Front jaw of an edge clamp for upright glass panels, two per gripper, 80 a year. Datum: the jaw's glass-side face, the panel's top edge and the clamp's centre line.

On the glass side, a 10 mm steel frame lies against the face from 6 above the edge upwards. A rubber pad, 160 wide and 5 thick, goes from 3 to 53 below. Under it comes a plastic guide lip down to 84, whose last 18 slopes back 30° into the jaw; its two M4 screws sit 55 either side, 60 below.

In front stand two round cylinders, 72 across, 44 either side and 40 above. Each has a 16 rod passing through and four M5 screws on a 60 circle, on the diagonals. Two guide pins with M10 threads end in the frame 65 either side, 78 above.

The clamp squeezes with 1.5 kN. Keep it light.

A 12 plate of 6061-T6, milled and anodised, keeps the weight down and takes the lip's small threads. It is 172 wide and runs from 99 above the panel's edge to 84 below.

Below the frame the jaw is a cantilever. 1,500 N at the pad's middle, 34 below the frame's edge, gives 1,500 × 34 / 4,128 mm³ = 12 MPa, so it stays straight and the pad presses evenly.

The lower edge is bevelled 18 high at 30°, which lets the lip slope back and opens the mouth for the glass. That leaves 1.6 of metal at the tip, where nothing presses.

The cylinders overlap the guide pins' screws, so those are M10 countersunk and flush. The cylinder screws pass through 5.5 holes into the frame and clamp the jaw between. The lip's M4 threads are blind, 7.5 deep, and leave the front unbroken.

CAD program (CadQuery, mm):

```python
"""Fixed jaw."""

from math import cos, radians, sin, tan
import cadquery as cq

PITCH = {3: 0.5, 4: 0.7, 5: 0.8, 6: 1, 8: 1.25, 10: 1.5, 12: 1.75, 16: 2}
TAP_DRILL = {3: 2.5, 4: 3.3, 5: 4.2, 6: 5, 8: 6.8, 10: 8.5, 12: 10.2, 16: 14.5}
CLEAR = {3: 3.4, 4: 4.5, 5: 5.5, 6: 6.6, 8: 9, 10: 11, 12: 13.5, 16: 18}
CSK_D = 22.4  # ISO 10642 M10
JAW_W = 172
JAW_TOP = 99
JAW_BOTTOM = -84
JAW_R = 3
FIXED_JAW_T = 12
LEAD_H = 18
LEAD_ANGLE = 30
LIP_SCREWS = [(-55, -60), (55, -60)]
LIP_THREAD = 7.5
CLAMP_STEP = 88
CLAMP_Z = 40
CLAMP_PCD = 60
CLAMP_ROD_D = 16
GUIDE_STEP = 130
GUIDE_Z = 78
LEAD_SLOPE = tan(radians(LEAD_ANGLE))


def polar(radius, angle):
    return radius * cos(radians(angle)), radius * sin(radians(angle))


def circle_of(diameter, count, start=0):
    return [polar(diameter / 2, start + 360 * k / count) for k in range(count)]


CLAMP_AXES = [(x * CLAMP_STEP / 2, CLAMP_Z) for x in (-1, 1)]
CLAMP_BOLTS = [(x + u, z + v) for x, z in CLAMP_AXES for u, v in circle_of(CLAMP_PCD, 4, 45)]
GUIDE_AXES = [(x * GUIDE_STEP / 2, GUIDE_Z) for x in (-1, 1)]


def drill_depth(size, depth):
    """A blind thread is drilled three pitches deeper."""
    return depth + round(3 * PITCH[size])


def tapped(size, depth):
    """Cutter for a blind tapped hole that goes up from z = 0."""
    core, deep = TAP_DRILL[size], drill_depth(size, depth)
    return (
        cq.Workplane("XZ")
        .polyline([
            (0, 0),
            (size / 2, 0),
            (size / 2, depth),
            (core / 2, depth),
            (core / 2, deep),
            (0, deep + core / 2 / tan(radians(59))),
        ])
        .close()
        .revolve(360, (0, 0, 0), (0, 1, 0))
    )


def lead_in(face, into):
    """What the bevel takes off a jaw's lower edge; the metal lies above its face (into = 1) or below it."""
    return (
        cq.Workplane("YZ")
        .polyline([
            (JAW_BOTTOM + LEAD_H, face),
            (JAW_BOTTOM, face),
            (JAW_BOTTOM, face + into * LEAD_H * LEAD_SLOPE),
        ])
        .close()
        .extrude(JAW_W, both=True)
    )


jaw = (
    cq.Workplane("XY")
    .center(0, (JAW_TOP + JAW_BOTTOM) / 2)
    .rect(JAW_W, JAW_TOP - JAW_BOTTOM)
    .extrude(FIXED_JAW_T)
    .edges("|Z")
    .fillet(JAW_R)
    .cut(lead_in(0, 1))
)
jaw = (
    jaw.faces(">Z")
    .workplane(origin=(0, 0, 0))
    .pushPoints(CLAMP_AXES)
    .hole(CLAMP_ROD_D + 2)
    .pushPoints(CLAMP_BOLTS)
    .hole(CLEAR[5])
    .pushPoints(GUIDE_AXES)
    .cskHole(CLEAR[10], CSK_D, 90)
)
for x, z in LIP_SCREWS:
    jaw = jaw.cut(tapped(4, LIP_THREAD).translate((x, z, 0)))

result = jaw
```
